- Last gear of a toy car's wheel drive, fixed on the wheel's shaft. Four a car, 400,000 a year.
- Datum: its inner end face, z outward along the axle.
- Shaft: 5 mm steel, knurled here, with a 7 mm collar whose face is at z = 10.6.
- Inner bearing: a flanged bush 10 mm across, its face at z = -0.2.
- Driven by a 12-tooth pinion of module 0.5, at z = -0.7 to 5.9, centres 12.6 mm apart. The ratio is 38:12.
- Torque: 0.16 N m with the motor stalled.
- The wheel pushes the shaft sideways both ways with about 3 N. The inward push must reach the bush through this gear.
- The case leaves a radius of 10.4. Greased.

The inward thrust decides the shape. The collar sits 10.6 mm from the datum and the bush just behind it, so the hub fills that whole length and passes the push from one to the other, with a gap of 0.2 mm at the bush. It is 8.5 mm across, inside the bush's flange.

The same length gives a long grip on the shaft. The bore is 4.94 mm and is pressed over the knurl, so no key or screw is needed. A small countersink clears the root of the collar.

The 38 teeth are 6 mm wide. A stalled motor loads them with 0.16 / 0.0095 = 17 N. They are 0.84 mm thick at the root, and 5.6 mm of their width meets the pinion. If one tooth takes it all near its tip, 1.1 mm up, it bends with 6 x 17 x 1.1 / (5.6 x 0.84²) = 28 MPa, under half of the 65 MPa or so at which acetal yields. Behind the rim the gear is hollowed to a 2.2 mm web, which keeps the moulded sections even and the teeth round.

CAD program (CadQuery, mm):

```python
"""Output gear."""

from math import acos, copysign, cos, pi, radians, sin, tan
import cadquery as cq

DRAFT = 1
MODULE = 0.5
SHIFT = 0.3
THINNING = 0.04
LONG_TIP = 0.08
OUTPUT_Z = 38
SHAFT_D = 5
SHAFT_COLLAR = (49.8, 51.3, 7)
OUTPUT_X, OUTPUT_FACE, OUTPUT_HUB_D = 39.2, 6, 8.5
PRESS = 0.06


def post(d, z0, z1, draft):
    """A round post, d across at z0; it widens by the draft toward z1, up or down."""
    height = abs(z1 - z0)
    return cq.Solid.makeCone(
        d / 2,
        d / 2 + height * tan(radians(draft)),
        height,
        cq.Vector(0, 0, z0),
        cq.Vector(0, 0, copysign(1, z1 - z0)),
    )


def wheel_teeth(plane, count, module=MODULE):
    """Involute teeth of 20 degrees, with a gap on +X.

    Their tips are lengthened, so that the mesh outlasts the play of pins and centres.
    """
    pressure = radians(20)
    pitch = module * count / 2
    base, tip, root = pitch * cos(pressure), pitch + module * (1 - SHIFT) + LONG_TIP, pitch - module * (1.25 + SHIFT)

    def flank(r, side, tooth):
        roll = acos(min(base / r, 1))
        half = (module * (pi / 2 - 2 * SHIFT * tan(pressure)) - THINNING * module / MODULE) / (2 * pitch) + tan(pressure) - pressure - tan(roll) + roll
        turn = (2 * tooth + 1) * pi / count + side * half
        return r * cos(turn), r * sin(turn)

    middle = base + (tip - base) * 0.45
    profile = plane.moveTo(*flank(root, -1, 0))
    for k in range(count):
        if k:
            profile = profile.lineTo(*flank(root, -1, k))
        profile = (
            profile.lineTo(*flank(base, -1, k))
            .threePointArc(flank(middle, -1, k), flank(tip, -1, k))
            .lineTo(*flank(tip, 1, k))
            .threePointArc(flank(middle, 1, k), flank(base, 1, k))
            .lineTo(*flank(root, 1, k))
        )
    return profile.close()


length, root = SHAFT_COLLAR[0] - OUTPUT_X, MODULE * (OUTPUT_Z / 2 - 1.25 - SHIFT)
result = (
    wheel_teeth(cq.Workplane("XY", origin=(0, 0, 0.3)), OUTPUT_Z)
    .extrude(OUTPUT_FACE)
    .cut(cq.Workplane(obj=post(2 * root - 3.2, 2.5, 8, draft=DRAFT)))
    .union(cq.Workplane(obj=post(OUTPUT_HUB_D, 0, length, draft=-0.6)))
    .faces(">Z")
    .workplane(origin=(0, 0, length))
    .hole(SHAFT_D - PRESS)
    .cut(cq.Workplane(obj=post(SHAFT_D + 0.6, length, length - 0.5, draft=-40)))
)
```
